Needed: the first pinion of a small actuator's reducer, 50,000 a year, fixed on the shaft of a 12 V motor. It runs at 4200 rpm in grease with 0.075 N m, in both directions, and sees about 0.28 N m for seconds when the actuator jams. It must never slip.

The shaft end is hardened, ground to 3.17 mm h5, and ends at height 15.7 above the gearbox datum. The mating wheel is sintered steel: 30 teeth, module 0.5, 20° pressure angle, profile shift −0.3, between heights 11.2 and 15.2, with its axis 10.5 mm from the shaft. The ratio is 12:30. Nothing else comes near.

Twelve teeth would be undercut at 20°; a shift of about (17 − 12) / 17 = 0.29 avoids it. I use +0.3, which also balances the wheel's −0.3 and keeps the 10.5 mm centre distance.

The teeth leave a root diameter of 5.05 mm, so only 0.95 mm of metal lies over the bore. That rules out a key or a set screw. A press fit holds it instead: the bore is ground to 3.153 mm, 0.004 to 0.017 mm tight on the shaft, with a 0.3 mm lead-in. I estimate a grip of at least 0.5 N m, still to be tested.

C45 bar is turned, hobbed and hardened, since this is the fastest gear and its teeth meet most often. It is 5 mm wide and overlaps the 4 mm wheel by 0.5 mm on each side, so pressing depth is not critical.

The part in CadQuery (millimetres):

```python
"""Motor pinion. Z = 0 is its face toward the motor, 10.7 above the gearbox datum; this end goes onto the shaft first."""

import math
import cadquery as cq

LEAD_IN = 0.3
STAGES = [(0.5, 12, 30), (0.7, 12, 30), (0.7, 12, 40)]
SHIFT, BACKLASH, PRESSURE_ANGLE = 0.3, 0.06, 20  # the pinions gain the shift that the wheels lose; backlash a gear
PINION_W = 5
PINION_BORE = 3.153


def slope(angle):
    return math.tan(math.radians(angle))


def polar(radius, angle):
    return radius * math.cos(math.radians(angle)), radius * math.sin(math.radians(angle))


def gear_outline(module, teeth, shift):
    pitch = module * teeth / 2
    base, tip, root = pitch * math.cos(math.radians(PRESSURE_ANGLE)), pitch + module * (1 + shift), pitch - module * (1.25 - shift)
    thick = module * (math.pi / 2 + 2 * shift * slope(PRESSURE_ANGLE)) - BACKLASH

    def half_tooth(radius):
        roll = math.acos(min(base / radius, 1))
        return math.degrees(thick / (2 * pitch) + slope(PRESSURE_ANGLE) - math.radians(PRESSURE_ANGLE) - math.tan(roll) + roll)

    foot = max(base, root + module / 4)
    middle = (foot + tip) / 2
    heel = half_tooth(foot) + math.degrees(module / 8 / root)
    outline = cq.Workplane("XY").moveTo(*polar(root, -heel))
    for tooth in range(teeth):
        angle = tooth * 360 / teeth
        outline = (
            outline.lineTo(*polar(foot, angle - half_tooth(foot)))
            .threePointArc(polar(middle, angle - half_tooth(middle)), polar(tip, angle - half_tooth(tip)))
            .threePointArc(polar(tip, angle), polar(tip, angle + half_tooth(tip)))
            .threePointArc(polar(middle, angle + half_tooth(middle)), polar(foot, angle + half_tooth(foot)))
            .lineTo(*polar(root, angle + heel))
            .threePointArc(polar(root, angle + 180 / teeth), polar(root, angle + 360 / teeth - heel))
        )
    return outline.close()


def pinion_outline(stage):
    return gear_outline(STAGES[stage][0], STAGES[stage][1], SHIFT)


def turned(*corners):
    """A half section of radii and heights, ready to revolve about Z."""
    return cq.Workplane("XZ").polyline(corners).close()


bore = PINION_BORE / 2
pinion = pinion_outline(0).extrude(PINION_W).cut(
    turned((0, 0), (bore + LEAD_IN, 0), (bore, LEAD_IN), (bore, PINION_W), (0, PINION_W)).revolve(360, (0, 0, 0), (0, 1, 0))
)

result = pinion
```
